- Joins the two plates of a pedestal that carries a robot arm on a moving carriage.
- Below, at height 0: a round flange, 330 across with a bore of 212. Eight M12 screws stand on a 296 circle, with heads 18 across that must stay reachable from outside.
- Above, at height 120: the underside of a 370 square plate, also bored 212. Both bores are concentric and stay open.
- In normal work: 1.5 kN m of overturning moment and 1.2 kN m of twist.
- Worst case, when the carriage hits its end buffers: 15 kN sideways and 9 kN m at the foot.
- The arm's wrist is 1.44 m out, so tilt matters more than strength.
- Dry machine shop with oil mist; 300 a year.

The part has to be stiff in every direction, because the arm swings all round, so I use a round tube. It is S235, which welds readily to the plates, and is sawn square to 120 long.

The bores leave open everything inside 212, and the screw heads begin at 278. A tube of 244 outside and 224 inside sits between them, with 17 mm from its wall to the heads for the weld and a key.

With a wall of 10 the section modulus is about 413,000 mm³, so the buffer case gives 9,000,000 / 413,000 = 22 MPa. In normal work the tube tilts by 1,500,000 × 120 / (210,000 × 50.4 million) = 0.000017 rad, which is 0.02 mm at the wrist.

It needs no holes and no machining of its own. The plates are faced after welding, which takes out the saw's error and the weld's pull.

The part in build123d (millimetres):

```python
"""Pedestal tube."""

from build123d import *

PEDESTAL_D = 244
PEDESTAL_WALL = 10
PEDESTAL_H = 120
BED = Location()


def discs(diameter, spots=((0, 0),)):
    with BuildSketch() as sketch:
        with Locations(*spots):
            Circle(diameter / 2)
    return sketch.sketch


def prism(shape, z0, z1, seat=BED, mode=Mode.ADD):
    """Extrudes a sketch on a seat from z0 to z1, in the piece that is being built."""
    extrude(seat * Pos(0, 0, z0) * shape, amount=z1 - z0, dir=Plane(seat).z_dir, mode=mode)


def cut(shape, z0, z1, seat=BED):
    prism(shape, z0, z1, seat, Mode.SUBTRACT)


with BuildPart() as tube:
    prism(discs(PEDESTAL_D), 0, PEDESTAL_H)
    cut(discs(PEDESTAL_D - 2 * PEDESTAL_WALL), 0, PEDESTAL_H)

result = tube.part
```
